A million small servos a year need a base that closes the electronics' room and holds the lead. z runs from the rim toward the base, x from the case's middle.

- Case: rim 22.5 x 12 mm. Inside its end wall at x -10.2, two corner posts leave y ±2.75 free. A tongue 1.05 x 9.8 mm, 0.85 long, enters at x 0.97.
- Motor: x 5.6, 10 mm round, 8 mm over flats across x, down to z 2.55.
- Circuit board: 17.7 x 9 mm, its four corners chamfered by 1.4 mm to pass the screw posts, centred at x 0.15, from z 2.55 to 3.35. Solder tabs reach z 4.05. Keep the board from shifting far in a knock.
- Four 1.2 mm screws at x ±9.8, y ±4.55. Their heads, 2.3 mm across and 1 mm high, bear at z 4.6 and mustn't stand out of the base.
- Lead: three 1.2 mm cores side by side, leaving at the rim through the end at -x, y 0. It must resist a tug.
- See-through blue.

The screw heads fix the height. They bear at 4.6 mm and are 1 mm high, so a cover 5.7 mm high hides them in open corner notches.

It is a tray in clear blue polycarbonate, injection moulded and parted at its rim, with a 1.05 mm floor. The tabs end 0.6 mm short of that floor. Each head bears on a solid corner post, and a step round the post joins it to the floor beside the notch. The four steps lie 0.3 mm from the board and stop it, and the motor behind it, after a knock.

Two pegs, 0.85 mm long, enter the case beside its posts with 0.05 mm of play. They stand 3.7 mm apart, which lets the lead pass between them. The lead's notch is also 3.7 mm wide and 1.2 mm deep, and a rounded ridge across it squeezes the cores by 0.2 mm. That saves a grommet; its grip has to be tested.

The part in FreeCAD (millimetres):

```python
"""Bottom cover. z = 0 is the rim, and the base is uppermost."""

import math

import FreeCAD as App
import Part
from FreeCAD import Vector

CASE_L, CASE_W, CORNER_R, EDGE_R = 22.5, 12, 0.5, 0.3
BOTTOM_H = 5.7
MIDDLE_H = 10.3
WALL, DRAFT, INSIDE_R = 1.05, 0.5, 0.27
SEAM_Z = BOTTOM_H + MIDDLE_H
DECK_SUNK = 1.1  # below the middle case's upper rim
DECK_Z = SEAM_Z - DECK_SUNK
SCREW_X, SCREW_Y, HEAD_NOTCH_R, HEAD_SEAT = 9.8, 4.55, 1.25, 1.1  # corner screws and the notches of their heads
POST_R, MIDDLE_POST_R = 1.5, 1.8  # round the screws, in the covers and in the middle case
SCREW_HOLE = 1.3
LIP_H = 0.85
PEG_PLAY = 0.05  # of the tongue and the pegs that locate the bottom cover
PEG_W = 0.9  # the bottom cover's pegs leave the lead room between them
CORNERS = [(sx * SCREW_X, sy * SCREW_Y) for sx in (-1, 1) for sy in (-1, 1)]
OUTPUT_X = -5.3
CENTRES, MOTOR_CENTRES = 5.6, 5.3  # from the gear pin to the output and to the motor
PIN_X = OUTPUT_X + CENTRES
MOTOR_X = PIN_X + MOTOR_CENTRES
MOTOR_D = 10
MOTOR_FLATS = 8
CAN_L = 9.7
CAP_L = 1
BOARD_T = 0.8
UNDER_DECK = DECK_Z - WALL
POCKET = 0.22  # the motor's play at the pocket's mouth; the draft leaves 0.08 of it under the deck
BOARD_TOP = UNDER_DECK - CAN_L - CAP_L
BOARD_ROOM = 0.3  # over the bottom cover's steps: more than motor, board and case stray together
CORE_D = 1.2
LEAD_NOTCH_W, PINCH = 3 * CORE_D + 0.1, 0.2  # the notch, and how far its ridge squeezes the lead


def closed(arcs, z):
    """A wire through arcs (x, y, radius, from, to), joined by straight lines; radius 0 is a plain corner."""
    points = []
    for x, y, radius, start, end in arcs:
        angles = [math.radians(a) for a in (start, (start + end) / 2, end)]
        points.append([Vector(x + radius * math.cos(a), y + radius * math.sin(a), z) for a in angles])
    edges = []
    for i, (start, middle, end) in enumerate(points):
        previous = points[i - 1][2]
        if previous.distanceToPoint(start) > 1e-6:
            edges.append(Part.LineSegment(previous, start).toShape())
        if start.distanceToPoint(end) > 1e-6:
            edges.append(Part.Arc(start, middle, end).toShape())
    return Part.Wire(edges)


def rectangle(length, width, radius, z, x=0, y=0):
    """A rectangle round (x, y), with rounded corners."""
    a, b = length / 2 - radius, width / 2 - radius
    return closed([
        (x + a, y + b, radius, 0, 90),
        (x - a, y + b, radius, 90, 180),
        (x - a, y - b, radius, 180, 270),
        (x + a, y - b, radius, 270, 360),
    ], z)


def flatted(diameter, flats, z, lean):
    """A circle with two flats across x: the motor's pocket."""
    x, reach = flats / 2 - 0.8, diameter / 2 - 0.8
    a = math.degrees(math.acos(x / reach))
    y = math.sqrt(reach**2 - x**2)
    big, small = diameter / 2 - lean, 0.8 - lean
    return closed([
        (MOTOR_X + x, y, small, 0, a),
        (MOTOR_X, 0, big, a, 180 - a),
        (MOTOR_X - x, y, small, 180 - a, 180),
        (MOTOR_X - x, -y, small, 180, 180 + a),
        (MOTOR_X, 0, big, 180 + a, 360 - a),
        (MOTOR_X + x, -y, small, 360 - a, 360),
    ], z)


def corner_block(radius, z, x=SCREW_X + 3, y=SCREW_Y + 3, end=270):
    """One corner of the case, from that radius inside the screw out to (x, y); the arc may end early in a square."""
    return closed([
        (SCREW_X, SCREW_Y, radius, 180, end),
        (SCREW_X + radius * math.cos(math.radians(end)), SCREW_Y - radius, 0, 0, 0),
        (x, SCREW_Y - radius, 0, 0, 0),
        (x, y, 0, 0, 0),
        (SCREW_X - radius, y, 0, 0, 0),
    ], z)


def both_sides(shape, normal):
    return [shape, shape.mirror(Vector(0, 0, 0), normal)]


def four_corners(shape):
    return [s for half in both_sides(shape, Vector(1, 0, 0)) for s in both_sides(half, Vector(0, 1, 0))]


def drafted(outline, height):
    """A solid on z = 0 from outline(z, lean), where lean is how far the draft has moved the walls."""
    lean = height * math.tan(math.radians(DRAFT))
    return Part.makeLoft([outline(0, 0), outline(height, lean)], True, True)


def is_sharp(solid, edge):
    """Whether the faces meet at an angle in this edge."""
    middle = edge.valueAt((edge.FirstParameter + edge.LastParameter) / 2)
    faces = solid.ancestorsOfType(edge, Part.Face)
    normals = [face.normalAt(*face.Surface.parameter(middle)) for face in faces]
    return normals[0].getAngle(normals[-1]) > 0.1


floor = BOTTOM_H - WALL
ledge = BOTTOM_H - BOARD_TOP + BOARD_T + BOARD_ROOM
peg_x, peg_y = -(CASE_L - 3 * WALL) / 2, SCREW_Y - MIDDLE_POST_R - PEG_W / 2

cover = drafted(
    lambda z, lean: rectangle(CASE_L - 2 * lean, CASE_W - 2 * lean, CORNER_R - lean, z), BOTTOM_H)
cover = cover.makeFillet(EDGE_R, [e for e in cover.Edges if e.CenterOfMass.z > BOTTOM_H - 0.001])

# The inside: the walls, a post in each corner, the pegs' roots and the motor's pocket
tray = drafted(
    lambda z, lean: rectangle(CASE_L - 2 * WALL - 2 * lean, CASE_W - 2 * WALL - 2 * lean, 0, z), floor)
# The posts' square ends lie within the pegs' roots and the motor's pocket
post = drafted(lambda z, lean: corner_block(POST_R + lean, z, end=250), floor)
root = drafted(
    lambda z, lean: rectangle(
        3 * WALL + 2 * lean, 3 * PEG_W + 2 * lean, 0, z, peg_x - WALL, peg_y + PEG_W), floor)
pocket = drafted(lambda z, lean: flatted(MOTOR_D + POCKET, MOTOR_FLATS + POCKET, z, lean), floor)
for block in four_corners(post) + both_sides(root, Vector(0, 1, 0)):
    tray = tray.cut(block)
tray = tray.fuse(pocket).removeSplitter()
# The walls meet each other and the ceiling in a radius
tray = tray.makeFillet(
    INSIDE_R, [e for e in tray.Edges if e.CenterOfMass.z > 0.1 and is_sharp(tray, e)])
cover = cover.cut(tray)

# Steps over the screw heads; they stop the board, and with it the motor, if a knock shifts it
step = Part.Face(corner_block(
    HEAD_NOTCH_R + WALL, ledge, (CASE_L - WALL) / 2, (CASE_W - WALL) / 2))
step = step.extrude(Vector(0, 0, floor - ledge))
cover = cover.multiFuse(four_corners(step)).removeSplitter()

# Two pegs enter the middle case
peg = Part.Face(rectangle(
    WALL - PEG_PLAY, PEG_W - PEG_PLAY, 0.3, -LIP_H, peg_x + PEG_PLAY / 2, peg_y - PEG_PLAY / 2))
peg = peg.extrude(Vector(0, 0, LIP_H))
peg = peg.makeChamfer(0.2, [e for e in peg.Edges if e.CenterOfMass.z < -LIP_H + 0.001])
cover = cover.multiFuse(both_sides(peg, Vector(0, 1, 0))).removeSplitter()

# Notches for the screw heads, and the lead's notch with the ridge that grips it
notch = Part.Face(corner_block(HEAD_NOTCH_R, BOTTOM_H - HEAD_SEAT))
notch = notch.extrude(Vector(0, 0, HEAD_SEAT + 1))
for corner in four_corners(notch):
    cover = cover.cut(corner)
for x, y in CORNERS:
    cover = cover.cut(Part.makeCylinder(SCREW_HOLE / 2, BOTTOM_H, Vector(x, y, 0)))
lead_x = -(CASE_L - WALL) / 2
cover = cover.cut(Part.makeBox(
    2 * WALL, LEAD_NOTCH_W, CORE_D, Vector(lead_x - WALL, -LEAD_NOTCH_W / 2, 0)))
ridge = Part.makeCylinder(
    3 * PINCH / 2, LEAD_NOTCH_W,
    Vector(lead_x, -LEAD_NOTCH_W / 2, CORE_D + PINCH / 2), Vector(0, 1, 0))
cover = cover.fuse(ridge).removeSplitter()

result = cover
Part.show(result)
```
